- Needed: 650 a year. It is the guided side rail of a sliding pallet in a tray feeder.
- Datum: outer lower edge at mid-length; x inward, y rearward, z up, in mm.
- Slides in a metal groove 19.75 high, its back at x -0.3, its ledge ending at x 7.7. A rib on the ledge, 2 high, from x 5.2 to 7.7, guides it. It enters the groove front end first.
- Carries a pan 330 long: underside at z 7, edge at x 10.7, M3 screws at x 16.2, y -152, 0 and 152.
- A roller of 9 diameter, its pin reaching x 6.35, crosses it vertically at y 120 whenever the magazine moves. The pallet may then be 3 out of place along y. The roller also drives it along y with up to 60 N; the rib then takes up to 205 N sideways.
- Going forward, it crosses a 34 gap onto a sill 0.2 lower.
- Must drain static from pan to groove; runs dry.

It has to slide dry on metal, conduct, and be driven through a notch. Carbon-filled conductive acetal does the first two. It is milled from sawn bar.

The section is an L: a foot 21 x 7 under the pan and an upstand 10.5 thick and 19.4 high, which leaves 0.35 in the groove. It is 324 long, 3 short of the pan at each end.

The notch is 9.2 wide, 0.2 over the roller, and 8 deep to clear the pin, which leaves 2.5 of the upstand. Above and below it flares to 15.2, so a roller 3.1 off still enters.

A track 2.65 wide and 2.3 deep runs on the rib with 0.15 side play, and leaves 5.1 of acetal outside it against the side load. It opens by 2 a side at the front end to find the rib, and by 0.4 where the notch breaks its outer edge. Its inner edge runs on unbroken behind the notch, and opens by 0.8 at the notch's middle. The front end tapers 3 over 8, top and bottom, to climb onto ledge and sill.

CAD program (FreeCAD, mm):

```python
"""Notched runner."""

import FreeCAD as App
import Part
from FreeCAD import Vector

X, Y, Z = Vector(1, 0, 0), Vector(0, 1, 0), Vector(0, 0, 1)
SIDES = (-1, 1)
MID_Y = 208
LEAD_IN = 2
LEDGE_W = 8
WALL_GAP = 372
RIB_W, RIB_H = 2.5, 2  # on the tip of the groove's ledge
CARRIAGE_L = 316
CARRIAGE_Y1 = MID_Y + CARRIAGE_L / 2
ARM = 6
BUFFER_L = 18
BUFFER_PLAY = 1
PAN_W = 350
PAN_L = 330
PALLET_Y = CARRIAGE_Y1 + ARM - BUFFER_L - BUFFER_PLAY - PAN_L
RUNNER_PLAY, RUNNER_H, RUNNER_FOOT_W, RUNNER_FOOT_H, RUNNER_SETBACK = 0.3, 19.4, 21, 7, 3
RUNNER_OUT = WALL_GAP / 2 - RUNNER_PLAY
RUNNER_L, RUNNER_UPSTAND = PAN_L - 2 * RUNNER_SETBACK, RUNNER_OUT - PAN_W / 2 - 0.2
RUNNER_FLOAT, NOSE_L, NOSE_TAPER = 1, 8, 3  # the float is for the pallet's other runner, which has no notch, is narrower and only carries
RUNNER_SCREW_X, RUNNER_SCREW_YS = 169.5, (13, PAN_L / 2, PAN_L - 13)
NOTCH_PLAY, NOTCH_DEPTH, NOTCH_FLARE, NOTCH_FLARE_H = 0.2, 8, 3, 5
TRACK_X, TRACK_W, TRACK_DEPTH = LEDGE_W - RIB_W / 2 - RUNNER_PLAY, RIB_W + 0.15, RIB_H + 0.3  # the rib's track under the notched runner
TRACK_MOUTH, TRACK_MOUTH_L, TRACK_EASE, TRACK_EASE_L = 2, 24, 0.8, 16  # it widens at the nose and at the notch
ROLLER = (4, 5.6, 9, 4)
STROKE = 200
EXTRACTOR_Y = MID_Y + STROKE / 2
NOTCH_Y, NOTCH_W = EXTRACTOR_Y - PALLET_Y - PAN_L / 2, ROLLER[2] + NOTCH_PLAY
NOTCH_FLANKS = [[(NOTCH_Y + s * (NOTCH_W / 2 + flare), z) for flare, z in (
    (NOTCH_FLARE, 0), (0, NOTCH_FLARE_H), (0, RUNNER_H - NOTCH_FLARE_H), (NOTCH_FLARE, RUNNER_H))[::s]] for s in SIDES]
TRACK_FLANKS = [[(TRACK_X + s * (TRACK_W / 2 + flare), y) for flare, y in (
    (TRACK_MOUTH, -RUNNER_L / 2), (0, TRACK_MOUTH_L - RUNNER_L / 2), (0, NOTCH_Y - TRACK_EASE_L), (TRACK_EASE, NOTCH_Y), (0, NOTCH_Y + TRACK_EASE_L), (0, RUNNER_L / 2))[::s]] for s in SIDES]


def prism(points, way):
    """The solid that a polygon sweeps along way."""
    return Part.Face(Part.makePolygon(points + points[:1])).extrude(way)


def nose_tapers(end):
    """The slopes under and over a runner's nose, which lies at that end."""
    return [[(end * (RUNNER_L / 2 - NOSE_L), z), (end * RUNNER_L / 2, z - s * NOSE_TAPER)] for s, z in zip(SIDES, (0, RUNNER_H))]


notched = True

outside, end = (0, -1) if notched else (RUNNER_FLOAT, 1)
profile = [(outside, 0), (RUNNER_FOOT_W, 0), (RUNNER_FOOT_W, RUNNER_FOOT_H), (RUNNER_UPSTAND, RUNNER_FOOT_H), (RUNNER_UPSTAND, RUNNER_H), (outside, RUNNER_H)]
runner = prism([Vector(x, -RUNNER_L / 2, z) for x, z in profile], Y * RUNNER_L)
runner = runner.makeChamfer(LEAD_IN, [
    e for e in runner.Edges if abs(e.CenterOfMass.x - outside) < 0.001 and abs(e.Length - RUNNER_H) < 0.001])

for root, tip in nose_tapers(end):
    runner = runner.cut(prism([Vector(0, y, z) for y, z in (root, tip, (tip[0], root[1]))], X * RUNNER_FOOT_W))
for y in RUNNER_SCREW_YS:
    runner = runner.cut(Part.makeCylinder(3 / 2, RUNNER_FOOT_H, Vector(RUNNER_OUT - RUNNER_SCREW_X, y - PAN_L / 2, 0)))  # M3
if notched:
    left, right = NOTCH_FLANKS
    runner = runner.cut(prism([Vector(0, y, z) for y, z in left + right], X * NOTCH_DEPTH))
    left, right = TRACK_FLANKS
    runner = runner.cut(prism([Vector(x, y, 0) for x, y in left + right], Z * TRACK_DEPTH))

result = runner.removeSplitter()
Part.show(result)
```
